- Covers the electronics end of a robot joint; a fitter takes it off for service.
- Datum: the joint's centre, z along its axis, 0° toward the side port.
- Housing rim: Ø151 outside, Ø142 inside. Its plane crosses the axis at z = 59 and slopes by 19°, high at 0°.
- Foam gasket on the rim, 3 mm thick, to be squeezed to 2 mm.
- Six M3 standoffs at radius 64. Their tops are at z = 87 (30° and 330°), 82 (90° and 270°) and 77 (150° and 210°).
- Screws: M3x8 button heads, self-sealing by a ring under the head.
- Wiring inside rises to z = 71.
- Splashes, dust and some spatter; people lean on it and bump it.
- 8,000 a year.

At 8,000 a year a mould pays, and PC-ABS takes knocks. The shape follows from a mould that opens along the axis with no slides.

The crown leans in by about 5° or more from the sloping rim and rounds into a top that crosses the axis at z = 91. Inside its 2.5 mm wall that leaves ample height over the wiring. Each screw sits in a 7 mm slot with 3° of draft, open to the outside, so the same straight pull forms it.

The slot floors are 2 mm thick and rest on the standoffs. These stop the cap 2 mm above the rim along the axis. Square to the 19° slope that is 1.9 mm, so the gasket is always squeezed by 37%, slightly more than asked, however hard the screws are turned. A bead round the foot, Ø154, hangs 1 mm over the housing's rim with 0.3 mm of play a side, hides the foam and sheds water.

The part in FreeCAD (millimetres):

```python
"""Cap large."""

import math
import FreeCAD as App
import Part
from FreeCAD import Vector

CLEARANCE = {3: 3.4, 4: 4.5, 5: 5.5, 6: 6.6, 8: 8.5, 10: 11}
CAP_BEAD = 1.5
CAP_FLOOR = 2
CAP_NOTCH = 7
CAP_FLANK = 0.66  # share of the crown below its round
GASKET_FITTED = 2
PLATE_SPIGOT = 4
PLATE_FLANGE = 2
COVER_FLANGE = 2.5

skin_r = 75.5  # skin: radius, wall
skin_wall = 4.5
rim = 59  # cap: height and slope of its rim and of its top, taper, corner
rim_slope = 19
top = 91
top_slope = 5
taper = 3
corner = 12
cap_wall = 2.5
post_r = 64  # standoffs: radius, and the length at each angle
posts = {30: 65, 90: 60, 150: 55, 210: 55, 270: 60, 330: 65}
gear_z = -74  # gear: face of the circular spline
gear_height = 36
stack = 26  # motor
coil = 8
bearing = ("6005", 23.5, 12, 16)  # name, outside radius, width, inner ring's radius

land_z = gear_z + gear_height
web_z = land_z + 1 + skin_wall
stack_z = web_z + 2 + coil
rear_z = stack_z + stack + coil + max(2, 9 - bearing[2])
sleeve_z = rear_z + PLATE_SPIGOT
cover_z = sleeve_z + PLATE_FLANGE
post_z = cover_z + COVER_FLANGE

rim_rise = math.tan(math.radians(rim_slope))
top_rise = math.tan(math.radians(top_slope))
UP = Vector(0, 0, 1)


def polar(r, angle, z=0):
    return Vector(r * math.cos(math.radians(angle)), r * math.sin(math.radians(angle)), z)


def oval(z, rise, r):
    """Where a cylinder about the axis cuts the plane through the axis at z that rises toward the port."""
    ellipse = Part.Ellipse(Vector(r, 0, z + rise * r), Vector(0, r, z), Vector(0, 0, z))
    return Part.Wire([ellipse.toShape()])


def loft(rings):
    return Part.makeLoft(rings, True, False, False, 8)


def dome(wall=0):
    """The cap's crown, or the room that lies one wall inside it. Rows: how far in, and what share of the height."""
    shares = [(a, CAP_FLANK + (1 - CAP_FLANK) * math.sin(a)) for a in map(math.radians, (0, 22, 44, 66, 88))]
    rows = [(0, 0)] + [(taper * w / CAP_FLANK + corner * (1 - math.cos(a)), w) for a, w in shares]
    foot = rim + GASKET_FITTED + (-0.4 if wall else 1.2)
    rings = [oval(foot * (1 - w) + (top - wall) * w, rim_rise * (1 - w) + top_rise * w, skin_r - wall - inset)
             for inset, w in rows]
    return loft(rings[:2]).fuse(loft(rings[1:]))


def cap_seats():
    """Angle and height of each screw's seat in the cap."""
    return [(a, post_z + length + CAP_FLOOR) for a, length in posts.items()]


def notches(width, below):
    """A drafted slot that rises from each screw's seat and opens outward."""
    height = 16
    low = width / 2
    high = low + height * math.tan(math.radians(3))
    slots = []
    for angle, z in cap_seats():
        foot = z - below
        # round inner end
        end = Part.makeCone(low, high, height, Vector(post_r, 0, foot), UP, 180)
        end.rotate(Vector(post_r, 0, foot), UP, 90)
        # straight flanks, out past the skin
        profile = Part.makePolygon([
            Vector(post_r, -low, foot),
            Vector(post_r, low, foot),
            Vector(post_r, high, foot + height),
            Vector(post_r, -high, foot + height),
            Vector(post_r, -low, foot),
        ])
        flanks = Part.Face(profile).extrude(Vector(14, 0, 0))
        slot = end.fuse(flanks).removeSplitter()
        slots.append(slot.rotated(Vector(0, 0, 0), UP, angle))
    return slots


def cap_outside():
    bead_top = rim + GASKET_FITTED + 2
    bead = loft([oval(rim - 1, rim_rise, skin_r + CAP_BEAD), oval(bead_top, rim_rise, skin_r + CAP_BEAD - 0.1)])
    bead = bead.makeFillet(0.9, [e for e in bead.Edges if abs(e.CenterOfMass.z - bead_top) < 0.1])
    return bead.fuse(dome()).cut(notches(CAP_NOTCH, 0))


def cap_inside():
    skirt = Part.Face(oval(rim - 2, rim_rise, skin_r + 0.3)).extrude(Vector(0, 0, 2 + GASKET_FITTED))
    room = dome(cap_wall).cut(notches(CAP_NOTCH + 3.4, CAP_FLOOR))
    depth = CAP_FLOOR + 0.5
    holes = [Part.makeCylinder(CLEARANCE[3] / 2, depth, polar(post_r, a, z - depth)) for a, z in cap_seats()]
    return room.fuse(skirt).fuse(holes)


result = cap_outside().cut(cap_inside())
Part.show(result)
```
